Each arm of the robot is driven by a servo on one side and runs in a ball bearing on the other. If the two sides are out of line, the servo's shaft gets bent at every turn. Design the piece between servo horn and arm that brings them into line, within 0.05 mm.

The datum is the horn's outer face, on the shaft's axis.
- Horn: 20 mm across, 2.5 thick, with four M3 threads on a 14 mm circle. Its centre screw has a head 5.7 mm wide that stands 1.65 proud.
- Arm: a wall 1.5 mm thick with an 8.2 mm hole. Behind it sits the bearing's hub, with a recess 8 mm wide and 6 deep.
- Four M3 screws run from the hub through wall and piece into the horn.

Horn and arm may stand up to 3 mm apart. The piece must not reach below the horn's underside. Peak torque is 2.85 N m. We use 30 a year.

Screws in clearance holes can't centre anything to 0.05 mm, so two turned diameters do it. A rim fits over the horn with a 20.03 mm bore, and a pilot of 7.97 mm enters the hub's recess. With 0.03 mm of play at each, the axes can be 0.03 mm apart at the nominal sizes. All four diameters, those of horn and recess too, are held to ±0.01 mm: the play then reaches at most 0.05 mm at each, and the axes stand at most 0.05 mm apart. A bought horn that measures less or more gets a bore 0.03 mm over its own size. Bore and pilot are turned in one chucking, so they run true to each other.

The pilot is 4.5 mm long: 1.5 through the arm's wall and 3 in the hub. The rim is 2 mm deep, so it stops short of the horn's underside, and has a 0.3 mm lead-in. The web between horn and arm is 1.5 mm. A 6 mm bore clears the centre screw's head.

The outside is 23 mm, which leaves a rim about 1.5 mm thick. The four screws have play in their 3.4 mm holes, so they clamp the faces and friction carries the torque: 2.85 / (4 × 0.007) = 102 N at each screw. With a friction coefficient of 0.15 that takes 102 / 0.15 = 680 N of clamping. Tightened with 0.8 N m, an M3 screw gives about 0.8 / (0.2 × 0.003) = 1330 N, nearly twice that. Aluminium 6061-T6 turns cleanly and is strong enough.

CAD program (CadQuery, mm):

```python
"""Horn cup. The horn's face lies on z = 0; the pilot passes through the arm's wall into the hub."""

import math
import cadquery as cq

M3_CLEAR = 3.4
HORN_D = 20
HORN_PCD = 14
HORN_HOLES = [(HORN_PCD / 2 * math.cos(math.radians(a)), HORN_PCD / 2 * math.sin(math.radians(a))) for a in (45, 135, 225, 315)]
PILOT_D = 8
PILOT_PLAY = 0.03
PILOT_L = 4.5
PILOT_LEAD = 0.3
HORN_CUP_D, HORN_CUP_WEB, HORN_CUP_RIM = 23, 1.5, 2
HORN_SCREW_CLEAR = 6


def half_section(*points):
    """The sketch of a round piece, from (radius, z) points."""
    return cq.Workplane("XZ").polyline(points).close()


seat, pilot, end = (HORN_D + PILOT_PLAY) / 2, (PILOT_D - PILOT_PLAY) / 2, HORN_CUP_WEB + PILOT_L
cup = half_section((HORN_SCREW_CLEAR / 2, 0), (seat, 0), (seat, PILOT_LEAD - HORN_CUP_RIM), (seat + PILOT_LEAD, -HORN_CUP_RIM), (HORN_CUP_D / 2, -HORN_CUP_RIM),
                   (HORN_CUP_D / 2, HORN_CUP_WEB), (pilot, HORN_CUP_WEB), (pilot, end), (HORN_SCREW_CLEAR / 2, end)).revolve(360, (0, 0), (0, 1))
cup = cup.cut(cq.Workplane("XY").pushPoints(HORN_HOLES).circle(M3_CLEAR / 2).extrude(HORN_CUP_WEB))

result = cup
```
